A thin steel sealing band ends in a channel at each end of a linear module, under a clamp plate. A cover must hide the clamp and keep fingers off the band's cut end. Heights are from the channel's floor.
- Channel: 26 mm wide, 8.3 deep, 47 long, with a groove 1.8 high and 0.6 deep at the foot of each side wall.
- Clamp plate: 16 along the channel, 22.2 across, its centre 12.5 from the channel's outer end. Its screw heads reach 3.8 high.
- Band: 8 x 0.15 mm, entering along the floor.
- The cover lies flush with the channel's outer end and top, and needs no screws.
- It comes off with a small blade, many times, and can't be fitted a quarter turn wrong.
- Make 4,000 a year, for a rental fleet.

A snap-in cap of ABS, injection moulded, needs no screws and stands repeated flexing. It is 25 x 25.9 x 8.3 mm with 1.2 mm walls and 1° of draft.

A barb 10 mm long on each side reaches 0.4 mm past the channel's wall into the groove. It slopes both ways, so the cover pulls out as it went in. The mould parts at the barbs' tips, 1.25 mm above the rim, and so needs no slides.

The outline is nearly square, and would go in turned. Four inner ribs prevent that: placed correctly they stand about 0.25 mm off the clamp's ends; turned, they land on the clamp and the cover can't seat.

Two notches in the rim, 8.4 wide and 1 high, make both ends alike. One passes the band, the other takes the blade.

The model, in CadQuery:

```python
"""End cover. A cap with its rim on z = 0, widest at the mould's parting. Of its two notches, one passes the band and one takes a blade to lift it."""

import cadquery as cq

FRONT = -22
RECESS_W = 8.4
RECESS_DEEP = 0.3
END_FRONT = -30
CHANNEL_W, BAND_Y = 26, FRONT + RECESS_DEEP  # BAND_Y is the level of the channel's floor, END_FRONT that of its top
BAND_CLAMP_L = 16
COVER_L, COVER_W, COVER_WALL, COVER_DRAFT = 25, CHANNEL_W - 0.1, 1.2, 1
COVER_H, COVER_NOTCH = BAND_Y - END_FRONT, 1
BARB, BARB_L, BARB_H, COVER_PARTING = 0.45, 10, 1.75, 1.25  # ramps on both sides, so that the cover pulls off again
RIB_T, RIB_Z, RIB_PLAY = 1.2, 6, 0.2  # ribs place the cover on the clamp, and stand on the clamp if the cover is turned


def cover_room():
    outline = cq.Sketch().rect(COVER_L - 2 * COVER_WALL, COVER_W - 2 * COVER_WALL).vertices().fillet(0.6)
    room = (
        cq.Workplane("XY")
        .placeSketch(outline)
        .extrude(COVER_H - COVER_WALL, taper=COVER_DRAFT)
        .faces(">Z")
        .edges()
        .fillet(0.4)
    )
    ribs = (
        cq.Workplane("XY", origin=(0, 0, COVER_H - COVER_WALL))
        .rarray(COVER_L, 2 * RIB_Z, 2, 2)
        .rect(COVER_L - BAND_CLAMP_L - 2 * RIB_PLAY, RIB_T)
        .extrude(COVER_WALL - COVER_H, taper=COVER_DRAFT / 2)
    )
    return room.cut(ribs)


edge, room = COVER_W / 2, cover_room()
outline = cq.Sketch().rect(COVER_L, COVER_W).vertices().fillet(0.8)
parting = cq.Workplane("XY", origin=(0, 0, COVER_PARTING))
skirt = parting.placeSketch(outline).extrude(-COVER_PARTING, taper=3)
cover = (
    parting.placeSketch(outline)
    .extrude(COVER_H - COVER_PARTING, taper=COVER_DRAFT)
    .faces(">Z")
    .edges()
    .fillet(0.4)
    .union(skirt)
)
for s in (-1, 1):
    barb = (
        cq.Workplane("YZ", origin=(-BARB_L / 2, 0, 0))
        .polyline([
            (s * (edge - 0.5), 0),
            (s * (edge - 0.05), 0),
            (s * (edge + BARB), COVER_PARTING),
            (s * (edge - 0.05), BARB_H),
            (s * (edge - 0.5), BARB_H),
        ])
        .close()
        .extrude(BARB_L)
    )
    cover = cover.union(barb)
notches = cq.Workplane("XY").box(COVER_L, RECESS_W, COVER_NOTCH, centered=(True, True, False))

result = cover.cut(room).cut(notches)
```
